- Face of a rack instrument, 210 x 99 mm, from which the whole 5.6 kg unit hangs. Positions in mm from its centre.
- Rack: M4 screws at (±53, ±43.5).
- Case, circuit boards and switches fix to its back; no fixing may show in front. The case pulls at x = ±92, v = -2 and 21; its weight acts 120 mm behind.
- Key caps, 9.5 x 5.4, pitch 10, v = -22: three centred on x = -40.5, two on -4.5, two on 35.5, one at 70.5.
- Power button 15.5 x 7.5 at (-80, -22); lamp 5 x 2 at (-80, 27.2).
- Screwdriver access at (15.5, -22) and (55.5, -22), for 2.2 mm spindles.
- A scale plate, 124.5 x 33 x 1.5 with 2 mm corners, lies flush at (14.2, 15.4). Behind it come windows 43.4 x 15.6 at (-22, 22.2) and 108.9 x 7.9 at (10.25, 5.3), and lamps within x = 1 to 70.
- 500 a year.

Hidden fixings mean studs welded to the back, so I choose 5052 aluminium, which welds well, and paint it afterwards. It is laser cut from 3 mm sheet. A 1.5 mm deep recess, 125.5 x 34 mm, is then milled for the scale plate, with 2.5 mm corners for the cutter.

Two openings in the recess floor, 105 x 16.5 and 116 x 10 mm, pass the windows and lamps. They leave a ledge for bonding and a 3.65 mm bar between them.

Keys share a slot per group, 6.2 mm high, with 0.4 mm above and below the caps. The power button has 0.75 mm all round. Rack holes are 4.5 mm, screwdriver holes 4 mm.

Hanging gives 55 N x 120 mm = 6.6 N·m, a couple of 76 N between the two rows of rack screws. Level with the upper case fixings, half of it bends the 28 mm of full-thickness sheet to the right of the recess by 38 x 22.5 = 855 N·mm, about 20 MPa.

The model, in build123d:

```python
"""Front panel."""

from build123d import *

CLEAR = {3: 3.4, 4: 4.5}  # clearance holes
PANEL_W, PANEL_H, PANEL_T, PANEL_R = 210, 99, 3, 1
RACK_HOLES = [(x, v) for x in (-53, 53) for v in (-43.5, 43.5)]  # for M4 screws into a rack adapter
KEY_V, KEY_PITCH, KEY_SLOT_H, KEY_END_GAP = -22, 10, 6.2, 0.7
KEY_GROUPS = [(-40.5, 3), (-4.5, 2), (35.5, 2), (70.5, 1)]  # middle, keys
TRIMMERS, TRIMMER_HOLE = [(15.5, KEY_V), (55.5, KEY_V)], 4
POWER_X = -80
POWER_LAMP = (POWER_X, 27.2)
RECESS_AT = (14.2, 15.4)
RECESS_W = 125.5
RECESS_H = 34
RECESS_R = 2.5
PANEL_CUTS = [(POWER_X, KEY_V, 17, 9), (*POWER_LAMP, 6.2, 3),  # x, v, width, height
              *[(x, KEY_V, n * KEY_PITCH + 2 * KEY_END_GAP, KEY_SLOT_H) for x, n in KEY_GROUPS],
              (7.5, 22.2, 105, 16.5), (13, 5.3, 116, 10)]  # behind the scale plate
PANE_T = 1.5


def windows(cuts):
    with BuildSketch() as sketch:
        for x, v, width, height in cuts:
            with Locations((x, v)):
                Rectangle(width, height)
    return sketch.sketch


with BuildPart() as panel:
    with BuildSketch():
        RectangleRounded(PANEL_W, PANEL_H, PANEL_R)
        add(windows(PANEL_CUTS), mode=Mode.SUBTRACT)
    extrude(amount=PANEL_T)
    with BuildSketch(Plane.XY.offset(PANEL_T)), Locations(RECESS_AT):
        RectangleRounded(RECESS_W, RECESS_H, RECESS_R)
    extrude(amount=-PANE_T, mode=Mode.SUBTRACT)
    with Locations(RACK_HOLES):
        Hole(CLEAR[4] / 2)
    with Locations(TRIMMERS):
        Hole(TRIMMER_HOLE / 2)

result = panel.part
```
